Two of the four wheels under a wall printer's trolley only carry weight; the pair on the other rail steers, and the gauge between the rails may stray a little. The wheel runs on the top of a 30 mm wide aluminium rail with a central slot that is 11.8 mm wide at the surface, on an 8 mm axle 16 mm above it, and turns on two 608 bearings (8 x 22 x 7) that measure 22 mm over their outer faces with an 8 mm spacer between the inner rings. It sees up to 270 N at 100 mm/s on dusty indoor floors, and the yearly need is 400.

A wheel that must not steer gets a plain cylindrical tread. The axle height fixes the diameter at 32 mm. The width of 22 mm matches the bearings and bridges the slot, so the tread bears on about 4.6 mm of rail at each side and can wander sideways when the gauge does.

Acetal runs dry and is softer than the rail, so it won't score it. At 400 a year it is turned from rod; a mould wouldn't pay.

Each side has a seat of 21.91 mm, a press of 0.09 mm on the 22 mm outer ring. Between the seats an 8 mm long shoulder with a 19 mm bore keeps the outer rings as far apart as the spacer keeps the inner ones, so clamping the axle doesn't load the balls sideways. That leaves a 5 mm wall under the tread. Edges are chamfered by 0.5 mm.

The model, in CadQuery:

```python
"""Plain wheel."""

import cadquery as cq

WHEEL_D = 32
WHEEL_W = 22
WHEEL_WAIST = 19
BEARING_608 = (8, 12.5, 22, 7)
WHEEL_SEAT = 21.91


def revolved(points):
    """A turned body about z, from (diameter, z) corners."""
    return (
        cq.Workplane("XZ")
        .polyline([(d / 2, z) for d, z in points])
        .close()
        .revolve(360, (0, 0, 0), (0, 1, 0))
    )


def mirrored(half):
    return half + [(d, -z) for d, z in half[::-1]]


def seat_profile(seat):
    """One of the two 608 seats, from its mouth inward."""
    shoulder = WHEEL_W / 2 - BEARING_608[3]
    return [(seat + 1, WHEEL_W / 2), (seat, WHEEL_W / 2 - 0.5), (seat, shoulder), (WHEEL_WAIST, shoulder)]


def tread(d):
    return [(d - 1, WHEEL_W / 2), (d, WHEEL_W / 2 - 0.5)]


def make_plain_wheel():
    """Floats on the room-side rail, so the gauge may stray."""
    return revolved(mirrored(tread(WHEEL_D)) + mirrored(seat_profile(WHEEL_SEAT))[::-1])


result = make_plain_wheel()
```
